Please design the body of a hand-dipped wafer basket. It carries four SEMI M1 wafers on edge (100 ±0.5 mm, 0.525 or 0.625 mm thick), dropped in from above with tweezers. Touch only their outer 5 mm. They may lean but never meet, and must stay 3 mm off the vessel floor and the handle.

The handle is an upright 16 mm rod beside the row, in line with the wafers' centres. Its shoulder seats 12 mm above your flat underside. Below the shoulder come a plain shank, 11.95 mm by 3 mm long with an R0.4 root fillet, then M12 × 1.5 thread, ending 11.5 mm below the shoulder. Hand tightening pulls it down with 310 N; lifting adds up to 15 N.

Baths are hydrofluoric and hot phosphoric acid, up to 180 °C. Nothing may hold a puddle. The body must pass through a 130 mm circle. We need 300 a year from a machining shop without moulds.

Hydrofluoric acid at one end and 180 °C at the other point to PTFE, milled from plate because there are no moulds.

An R46 hollow leaves two walls, 33.5 mm high, with four 1.5 mm slots. Their R60 floors are flatter than any wafer's round rim, so with its flat up or down each wafer rests at one place per wall and centres itself, 5.5 mm off the vessel floor. The thinner wafer can lean 2.4°, which moves its top 3.5 mm; a 9.5 mm pitch keeps two leaning wafers 2 mm apart. Lips flared to 2.5 mm help the tweezers.

The slots fall into a 42 × 37 mm window and drain there. The 12 mm ledge is drilled through, so no acid pools under the stud, with 4 mm of material on each side of the hole. The thread and the gap round the shank still hold a little acid after a rinse: unscrew the handle only in gloves and a face shield fit for hydrofluoric acid, then rinse both threads. The upper countersink, 12.8 mm across, clears the handle's fillet. The ledge's clipped corners stay inside the body's 116 mm diagonal.

CAD program (CadQuery, mm):

```python
"""Cradle."""

from math import cos, radians, sin
import cadquery as cq

WAFER_D = 100  # SEMI M1, 0.525 or 0.625 thick
LENGTH = 104
WIDTH = 62.5
HEIGHT = 33.5
WALL_WIDTH = 41.5
LEDGE_HEIGHT = 12
LEDGE_CLIP = 10.5
RAIL_WIDTH = 5.5
RAIL_HEIGHT = 10
HOLLOW_R = 46
AXIS_Z = RAIL_HEIGHT + HOLLOW_R
WINDOW_WIDTH = 37
WINDOW_LENGTH = 42
WINDOW_R = 4.5
WINDOW_X = RAIL_WIDTH + WINDOW_WIDTH / 2
SLOTS = 4
SLOT_FIRST = 7.8
SLOT_PITCH = 9.5
SLOT_WIDTH = 1.5
SLOT_FLARE = 0.5  # 45 degree lead-in on both lips
SLOT_XS = [SLOT_FIRST + i * SLOT_PITCH for i in range(SLOTS)]
FLOOR_R = 60
SEAT_ANGLE = 45  # from the plumb line
WAFER_Z = 55.5  # centre of a seated wafer
FLOOR_Y = (FLOOR_R - WAFER_D / 2) * sin(radians(SEAT_ANGLE))
FLOOR_Z = (FLOOR_R - WAFER_D / 2) * cos(radians(SEAT_ANGLE)) + WAFER_Z
HANDLE_X = 52.5
THREAD_D = 12
COUNTERSINK_D = 12.8  # clears the fillet

# Floor with the ledge's clipped corners, and the block of the walls
cradle = (
    cq.Workplane("XY")
    .box(WIDTH, LENGTH, LEDGE_HEIGHT, centered=(False, True, False))
    .edges("|Z and >X")
    .chamfer(LEDGE_CLIP)
)
walls = cq.Workplane("XY").box(WALL_WIDTH, LENGTH, HEIGHT, centered=(False, True, False))
cradle = cradle.union(walls)

# Hollow
hollow = cq.Workplane("YZ").center(0, AXIS_Z).circle(HOLLOW_R).extrude(WALL_WIDTH)
cradle = cradle.cut(hollow)

# Wafer slots and their flared lips
slot = (
    cq.Workplane("YZ")
    .center(-FLOOR_Y, FLOOR_Z)
    .circle(FLOOR_R)
    .extrude(SLOT_WIDTH / 2, both=True)
)
slot = slot.intersect(slot.mirror("XZ"))
for x in SLOT_XS:
    cradle = cradle.cut(slot.translate((x, 0, 0)))
flares = (
    cq.Workplane("XY", origin=(0, 0, AXIS_Z))
    .pushPoints([(x, HOLLOW_R) for x in SLOT_XS])
    .polygon(4, SLOT_WIDTH + 2 * SLOT_FLARE)
    .revolve(360, (0, 0, 0), (1, 0, 0))
)
cradle = cradle.cut(flares)

# Drain window
window = (
    cq.Workplane("XY", origin=(WINDOW_X, 0, 0))
    .box(WINDOW_WIDTH, WINDOW_LENGTH, HEIGHT, centered=(True, True, False))
    .edges("|Z")
    .fillet(WINDOW_R)
)
cradle = cradle.cut(window)

# Hole for the handle, countersunk at both mouths: plain 12 mm for the top 3 mm,
# tapped M12 x 1.5 from there down (thread not drawn)
cradle = (
    cradle.copyWorkplane(cq.Workplane("XY", origin=(HANDLE_X, 0, LEDGE_HEIGHT)))
    .cskHole(THREAD_D, COUNTERSINK_D, 90)
    .faces("<Z")
    .workplane(origin=(HANDLE_X, 0, 0))
    .cskHole(THREAD_D, COUNTERSINK_D, 90)
)

result = cradle
```
